Users of an indexing head lift a small lever to draw a locating plunger out of its notch. The lever is worked many times a day, often with wet or oily hands. Design it to these points, measured from the axis of the shaft that it turns.
- The shaft is 20 mm in diameter. An M8 thread runs right across it, starting from a flat 12 mm wide that lies 8 mm from the axis.
- The plunger's spring pulls with up to 113 N at 8.5 mm radius.
- The lever swings from 44 degrees below level to 15 degrees above.
- The machine table lies 74 mm below the axis. Fingers must fit between lever and table.
- The hand should need no more than about 20 N.
- Coolant and chips reach it.
- 600 are made each year.

The spring's torque is 113 N × 8.5 mm = 0.96 N m. A hand pulling 60 mm from the axis needs 16 N for this, so the lever reaches to 70 mm: a plain rod 62 mm long, standing on the shaft's flat. At its lowest, 44 degrees down, its end is still about 22 mm above the table, enough for a finger.

The rod is 10.5 mm thick, which leaves room inside the 12 mm flat, so its shoulder pulls up square. The M8 stud is one piece with it and goes 13 mm into the shaft. A relief at the shoulder lets the thread tighten fully. This 6.2 mm neck is the weakest place, and the bending stress there is 16 × 52 / 23.4 = 36 MPa.

It is turned and threaded from alloy steel bar in one piece. Chrome keeps off rust from coolant and wipes clean, and the broken edges are kind to the hand.

The model, in FreeCAD:

```python
"""Index lever. z runs outward along it from its shoulder on the shaft's flat, 8 mm from the shaft's axis."""

import FreeCAD as App
import Part
from FreeCAD import Vector

edge = 0.8
pitch = 1.25  # M8 coarse

# The outline (r, z) of the lever from z = -13 upward, edges broken.
INDEX_LEVER = [
    (0, -13),
    (8 / 2 - edge, -13),
    (8 / 2, -13 + edge),
    (8 / 2, 0),
    (10.5 / 2 - edge, 0),
    (10.5 / 2, edge),
    (10.5 / 2, 62 - edge),
    (10.5 / 2 - edge, 62),
    (0, 62),
]


def turned(outside):
    points = [Vector(r, 0, z) for r, z in outside]
    half = Part.Face(Part.makePolygon(points + points[:1]))
    return half.revolve(Vector(0, 0, 0), Vector(0, 0, 1), 360)


def groove(d, z0, z1):
    return turned([(d / 2, z0), (d, z0), (d, z1), (d / 2, z1)])


part = turned(INDEX_LEVER)

# The groove in which the thread ends at the shoulder.
part = part.cut(groove(6.2, -2 * pitch, 0))

result = part.removeSplitter()
Part.show(result)
```
